Sun on a camera housing warms the thermal sensor and spoils its picture; rain on the window does too. Design a shade for the left housing of a robot's head.

- The housing is a cylinder, 108 mm in diameter. With its rear cap it runs from 105 mm behind the tilt axis to 95 mm ahead of it, where the window is.
- A round neck, 102 mm in diameter about the tilt axis, leaves it on the inboard side.
- Four screw points for 2.9 mm tapping screws, by distance along the housing and angle round it (0° outboard, 90° up): −50 and 30 mm at 4°; −70 and 62 mm at 115°.
- The lens front is 85 mm ahead of the tilt axis. A cone of 30° round its line of sight must stay free.
- The shade tilts with the housing, up to 95° either way from level; nothing may reach farther than 160 mm from the tilt axis. The head also turns over a fixed plug, whose top is 130 mm below that axis: at no tilt may the shade reach down to it.
- Needed: 30 a year, with no tooling money.

A shade that touched the housing would pass its heat on. This one is a curved sheet, 2 mm thick, at a radius of 56.5 mm: 2.5 mm of air lies between it and the housing. Only four 9 mm bosses bridge the gap, at the screws.

It wraps from 22° below the outboard side over the top to 132°, so it covers the top and most of the outboard side. The rear cap, the neck and a strip beside the neck stay bare, and a sun lower than about 45° also shines in under the outboard edge. The inboard edge is cut out to 106 mm round the neck, 2 mm clear. The front edge slopes forward and overhangs the window by about 20 mm at the top, where rain falls from. Seen from the lens, that edge is atan(56.5 / 30) = 62° above the line of sight, far outside the 30° cone. With the housing tilted 95° down, the shade's lowest point is 120 mm below the tilt axis, 10 mm above the plug.

At 30 a year without a tool I print it in PA12, bosses included, then fill it and paint it white, which reflects the sun.

The model, in build123d:

```python
"""Left shield. X is forward, Y outboard, Z up; the origin is on the tilt axis in the head's middle, 141 mm inboard of the axis of the housing, here called the pod."""

import functools
import math
from build123d import *

X, Y, Z = Vector(1, 0, 0), Vector(0, 1, 0), Vector(0, 0, 1)
POD_Y = 141
POD_D = 108
TRUNNION_D, TRUNNION_Y = 102, 85
SHIELD_R, SHIELD_T, SHIELD_SPAN = 56.5, 2, (-22, 132)
SHIELD_SIDE = [(-106, -40), (80, -40), (88, 14, 40), (118, 62), (-106, 62)]
SHIELD_SCREWS = [(-50, 4), (30, 4), (-70, 115), (62, 115)]


def seat(at, way=Z, x=None):
    """A place whose Z points along way."""
    return Plane(origin=at, z_dir=way, x_dir=x).location


def polar(radius, angle):
    return radius * math.cos(math.radians(angle)), radius * math.sin(math.radians(angle))


def outline(points, inset=0):
    """A polygon; a third number rounds that corner."""
    turning = sum(a[0] * b[1] - b[0] * a[1] for a, b in zip(points, [*points[1:], points[0]]))
    with BuildSketch() as sketch:
        Polygon(*[p[:2] for p in (points if turning > 0 else points[::-1])], align=None)
        for radius in {p[2] for p in points if len(p) > 2 and p[2]}:
            corners = [p[:2] for p in points if len(p) > 2 and p[2] == radius]
            fillet([v for v in sketch.vertices() if any(math.dist((v.X, v.Y), c) < 1e-4 for c in corners)], radius)
        if inset:
            offset(amount=-inset, kind=Kind.INTERSECTION)
    return sketch.sketch


def prism(axis, points, start, end, mode=Mode.ADD, inset=0):
    """Extrudes an outline along X (points are y, z), Y (x, z) or Z (x, y)."""
    plane = Plane.YZ.offset(start) if axis is X else Plane.XZ.offset(-start) if axis is Y else Plane.XY.offset(start)
    extrude(plane * outline(points, inset), end - start, dir=axis, mode=mode)


def bosses(starts, way, d, length, mode=Mode.ADD):
    with Locations(*[seat(start, way) for start in starts]):
        Cylinder(d / 2, length, align=(Align.CENTER, Align.CENTER, Align.MIN), mode=mode)


def holes(starts, way, d, depth):
    bosses(starts, way, d, depth, Mode.SUBTRACT)


def on_pod(x, radius, angle):
    """A point about the left pod's axis; angle 0 is outward, 90 up."""
    u, v = polar(radius, angle)
    return Vector(x, POD_Y + u, v)


@functools.cache
def make_left_shield():
    rear, front = SHIELD_SIDE[0][0], SHIELD_SIDE[3][0]
    with BuildPart() as shield:
        bosses([(rear, POD_Y, 0)], X, 2 * (SHIELD_R + SHIELD_T), front - rear)
        holes([(rear, POD_Y, 0)], X, 2 * SHIELD_R, front - rear)
        fan = [on_pod(0, 150, SHIELD_SPAN[0] + (SHIELD_SPAN[1] - SHIELD_SPAN[0]) * k / 3) for k in range(4)]
        prism(X, [(POD_Y, 0), *((p.Y, p.Z) for p in fan)], rear, front, Mode.INTERSECT)
        prism(Y, SHIELD_SIDE, 0, 2 * POD_Y, Mode.INTERSECT)
        holes([(0, TRUNNION_Y, 0)], Y, TRUNNION_D + 4, POD_Y - TRUNNION_Y)
        for x, a in SHIELD_SCREWS:
            inward = on_pod(0, 0, a) - on_pod(0, 1, a)
            bosses([on_pod(x, SHIELD_R + 0.5, a)], inward, 9, SHIELD_R + 0.5 - POD_D / 2)
            holes([on_pod(x, SHIELD_R + SHIELD_T, a)], inward, 3.2, 6)
    return shield.part


result = make_left_shield()
```
